The lid over a mower's controls swings up on a 4 mm steel pin, 65 mm long. Your part holds this pin and stops the lid at 75°.

The datum is the pin's axis at the lid's middle. The flat floor that carries the part lies 11 mm below. Two 3.9 mm screws go into that floor 24 mm behind the pin and 23.5 mm to each side. Two pegs, 3.75 mm across and 2.5 mm high, stand 7.5 mm behind it and 10 mm to each side. The lid's arms and spring fill the pin out to 28.3 mm each way; the recess ends at 34 mm, with a notch in each side wall through which the pin is pushed in. Behind the part it runs on to the height knob, whose rim turns 39 mm behind the pin. The spring's foot, a 1 mm wire across the middle, presses on the part 13 mm behind the pin and 8.5 mm below it. At 75° the lid's skirt comes to rest 7 mm ahead of the pin, just above the floor, leaning 7.5° from upright.

Someone will lean on the open lid: 30 N, 200 mm from the pin. Outdoors, 20,000 a year.

30 N at 200 mm is 6 N m. The skirt rests only about 10 mm below the pin, so the pin pulls on the part with some 600 N. This calls for a stiff material and deep lugs: PA6-GF30, injection moulded.

Each lug is 4.1 mm thick and runs back as a gusset to its screw, 33 mm long at the base. With half the moment on each, the bending stress there is only about 4 MPa. The front edge of the base slopes by 7.5°, so the skirt lies flat on it.

The push tips the part over that edge with about 6.4 N m. The screws sit 31 mm behind it and take about 103 N each, on pads 5 mm thick; the rest of the base is 2.5 mm. The pegs enter two 4 mm holes and locate the part, so the screw holes can have play. The pin is pressed into 3.96 mm holes, formed by a side pin from each end.

The part in CadQuery (millimetres):

```python
"""Hinge bracket. Each lug runs back to its screw as a gusset, which takes the push on the open lid.

x points to the mower's right, y forward and z up. The pin's axis lies at y = 216, z = 214, and the lid's middle at x = 0.
"""

import math
import cadquery as cq

HINGE_Y = 216
HINGE_Z = 214
BIG_HOLE = 4.3


def flare(z0, z1, draft):
    return abs(z1 - z0) * math.tan(math.radians(draft))


def whole(half):
    """An outline from its right half, listed from tail to nose."""
    return [*half, *((-p[0], *p[1:]) for p in reversed(half))]


def outline(corners, z, grow=0.0):
    """A level wire through rounded corners (x, y, radius), anticlockwise, set outward by grow."""
    points, arcs, edges = [cq.Vector(x, y, z) for x, y, _ in corners], [], []
    for k, (_, _, radius) in enumerate(corners):
        a = (points[k] - points[k - 1]).normalized()
        b = (points[(k + 1) % len(points)] - points[k]).normalized()
        out = cq.Vector(a.y + b.y, -a.x - b.x, 0) * (1 / (1 + a.dot(b)))
        p, turn = points[k] + out * grow, math.atan2(a.cross(b).z, a.dot(b))
        r = radius + math.copysign(grow, turn)
        reach = r * math.tan(abs(turn) / 2)
        middle = p - out.normalized() * math.copysign(r / math.cos(turn / 2) - r, turn)
        arcs.append((p - a * reach, middle, p + b * reach))
    for arc, following in zip(arcs, arcs[1:] + arcs[:1]):
        edges.append(cq.Edge.makeThreePointArc(*arc))
        edges.append(cq.Edge.makeLine(arc[2], following[0]))
    return cq.Wire.assembleEdges(edges)


def prism(corners, z0, z1, draft=1.0):
    wires = [outline(corners, z0), outline(corners, z1, flare(z0, z1, draft))]
    return cq.Workplane(obj=cq.Solid.makeLoft(wires, True))


KNOB_FLOOR_Z = 203
BRACKET_SCREWS = [(23.5, 192), (-23.5, 192)]
BRACKET_DOWELS = [(10, 208.5), (-10, 208.5)]
DOWEL_D, BRACKET_T, BRACKET_PAD = 4, 2.5, 5
PIN_D = 4
LUG_X = (28.6, 33)

z, rear, front = KNOB_FLOOR_Z, BRACKET_SCREWS[0][1] - 7, HINGE_Y + 6.9

plate = prism(whole([(14, 199, 3), (17, rear, 3), (33.2, rear, 3), (33.2, front, 2)]), z + BRACKET_T, z, 2)

# the open lid's skirt lies flat on this face
nose = (
    cq.Workplane("YZ")
    .polyline([
        (front - 2, z),
        (front + flare(0, BRACKET_T, 7.5), z),
        (front, z + BRACKET_T),
        (front - 2, z + BRACKET_T),
    ])
    .close()
    .extrude(30, both=True)
)

# the right lug, drafted across its thickness
lug = (
    cq.Workplane("YZ", origin=(25, 0, 0))
    .polyline([
        (rear + 3, z + 1),
        (HINGE_Y + 4.6, z + 1),
        (HINGE_Y + 4.3, HINGE_Z + 4.3),
        (HINGE_Y - 4.3, HINGE_Z + 4.3),
        (rear + 3.3, z + 8),
    ])
    .close()
    .extrude(11)
    .edges(cq.selectors.NearestToPointSelector((30.5, rear + 3.3, z + 8)))
    .fillet(2)
    .edges("|X and >Z")
    .fillet(4)
)
grow = flare(z, 220, 0.6)
thickness = (
    cq.Workplane("XZ", origin=(0, 230, 0))
    .polyline([
        (LUG_X[0] - grow, z),
        (LUG_X[1] - 0.3 + grow, z),
        (LUG_X[1] - 0.3, 220),
        (LUG_X[0], 220),
    ])
    .close()
    .extrude(50)
)
lug = lug.intersect(thickness)

# the right screw's pad
x, y = BRACKET_SCREWS[0]
pad = prism(
    [(x * 0.8, y - 4.6, 2), (x * 1.25, y - 4.6, 2), (x * 1.25, y + 4.6, 2), (x * 0.8, y + 4.6, 2)],
    z + BRACKET_PAD,
    z + 1,
)

screw_holes = (
    cq.Workplane("XY", origin=(0, 0, z - 1))
    .pushPoints(BRACKET_SCREWS)
    .circle(BIG_HOLE / 2)
    .extrude(BRACKET_PAD + 1)
)
dowel_holes = (
    cq.Workplane("XY", origin=(0, 0, z))
    .pushPoints(BRACKET_DOWELS)
    .circle(DOWEL_D / 2)
    .extrude(BRACKET_T)
)
pin_hole = (
    cq.Workplane("YZ")
    .center(HINGE_Y, HINGE_Z)
    .circle((PIN_D - 0.04) / 2)
    .extrude(35, both=True)
)

bracket = (
    plate.union(nose)
    .union(lug)
    .union(lug.mirror("YZ"))
    .union(pad)
    .union(pad.mirror("YZ"))
    .cut(screw_holes)
    .cut(dowel_holes)
    .cut(pin_hole)
)

result = bracket
```
